Students change the battery of a walking robot by hand, through the back of its body. This wall closes the back between two plates 60.3 mm apart and leaves a way in.

Positions are from the middle of the rear edge on the lower plate: x across, y inward, z up.
- Straight edge to x = ±59.5, then outward at 11.5°; to be closed to about ±90.
- M4 screws through both plates at (±52, 5) and (±80, 0.8).
- 3.4 mm locating holes in the 2.28 mm lower plate at (±66, 3.7).
- The pack, 47 mm wide and 25 high, slides on the lower plate at x = 0. Finger and thumb need 20 mm on each side.
- Its plug mates inside, between z = 36.6 and 47 and up to 31 mm off centre.
- A cover, 116 × 56 mm from z = 0 up, is held by M3 screws at x = ±52, z = 28.
- Handling loads only. Two a year.

The opening decides this part. Pack and fingers ask for 47 + 2 × 20 = 87 mm, and the plug for more than 47 mm of height. I make it 90 × 52 mm and start it at the plate itself, so that the pack slides in over no sill.

That leaves a lintel 8.3 mm high. It is a ledge 10 mm deep, and stands on two pillars, 14 mm wide and equally deep, beside the doorway. The pillars also give the cover's M3 inserts holes 7 mm deep.

Elsewhere the wall is 3 mm thick. Ledges along top and foot hold the M4 inserts, and two pegs, 2 mm high, locate it in the lower plate without standing through.

It is printed in PETG, standing on its top ledge. The doorway then opens upward and needs no support.

CAD program (build123d, mm):

```python
"""Rear wall, with the battery's doorway"""

from math import radians, tan
from build123d import *

INSERT_HOLE = {2.5: 3.5, 3: 4, 4: 5.6}  # for heat-set inserts
PEG_D = 3
PEG_H = 2
POST_H = 60.325
END_FLAT, END_SLANT, END_HALF = 59.5, 11.5, 90
END_BOLTS, END_PEG = (52, 80), 66
BOLT_INSET = 5
END_T, LEDGE, LEDGE_H = 3, 2 * BOLT_INSET, 7.5
DOOR_W, DOOR_H = 90, 52  # finger and thumb pass on either side of the pack, and reach its plug
HATCH_BOLTS = 104
HATCH_Z = 28
UP = (Align.CENTER, Align.CENTER, Align.MIN)
DOWN = (Align.CENTER, Align.CENTER, Align.MAX)


def both_sides(points):
    return [(side * x, y) for side in (1, -1) for x, y in points]


def slant(x):
    """How far an end of the body stands out at x."""
    return max(abs(x) - END_FLAT, 0) * tan(radians(END_SLANT))


END_WALL_BOLTS, END_WALL_PEGS = (both_sides([(x, BOLT_INSET - slant(x)) for x in places]) for places in (END_BOLTS, [END_PEG]))


def insert_holes(points, z, d, depth, way=1):
    """Holes for heat-set inserts, into the face at z that looks up (way 1) or down (way -1)."""
    with Locations(*[(x, y, z) for x, y in points]):
        Cylinder(INSERT_HOLE[d] / 2, depth, align=DOWN if way > 0 else UP, mode=Mode.SUBTRACT)


def peg():
    with BuildPart() as part:
        Cylinder(PEG_D / 2, PEG_H, align=DOWN)
        chamfer(part.edges().sort_by(Axis.Z)[0], 0.5)
    return part.part


def end_wall():
    """The wall across an end of the body, with a ledge for the inserts along its top and its foot; its face is at y = 0."""
    path = [(x, -slant(x)) for x in (-END_HALF, -END_FLAT, END_FLAT, END_HALF)]
    slope = LEDGE - END_T
    rows = [(0, LEDGE), (LEDGE_H, LEDGE), (LEDGE_H + slope, END_T), (POST_H - LEDGE_H - slope, END_T), (POST_H - LEDGE_H, LEDGE), (POST_H, LEDGE)]
    pin = peg()
    with BuildPart() as part:
        for z, depth in rows:
            with BuildSketch(Plane.XY.offset(z)):
                Polygon(*path, *[(x, y + depth) for x, y in reversed(path)], align=None)
        loft(ruled=True)
        with Locations(*END_WALL_PEGS):
            add(pin)
        insert_holes(END_WALL_BOLTS, 0, 4, 7, -1)
        insert_holes(END_WALL_BOLTS, POST_H, 4, 7)
    return part.part


wall = end_wall()
with BuildPart() as part:
    add(wall)
    with Locations(*[(way * HATCH_BOLTS / 2, END_T - 1, LEDGE_H) for way in (1, -1)]):
        Box(HATCH_BOLTS - DOOR_W, LEDGE - END_T + 1, POST_H - 2 * LEDGE_H, align=(Align.CENTER, Align.MIN, Align.MIN))
    Box(DOOR_W, 3 * LEDGE, DOOR_H, align=UP, mode=Mode.SUBTRACT)
    with Locations(*[Plane((way * HATCH_BOLTS / 2, 0, HATCH_Z), z_dir=(0, -1, 0)) for way in (1, -1)]):
        Hole(INSERT_HOLE[3] / 2, 7)

result = part.part
```
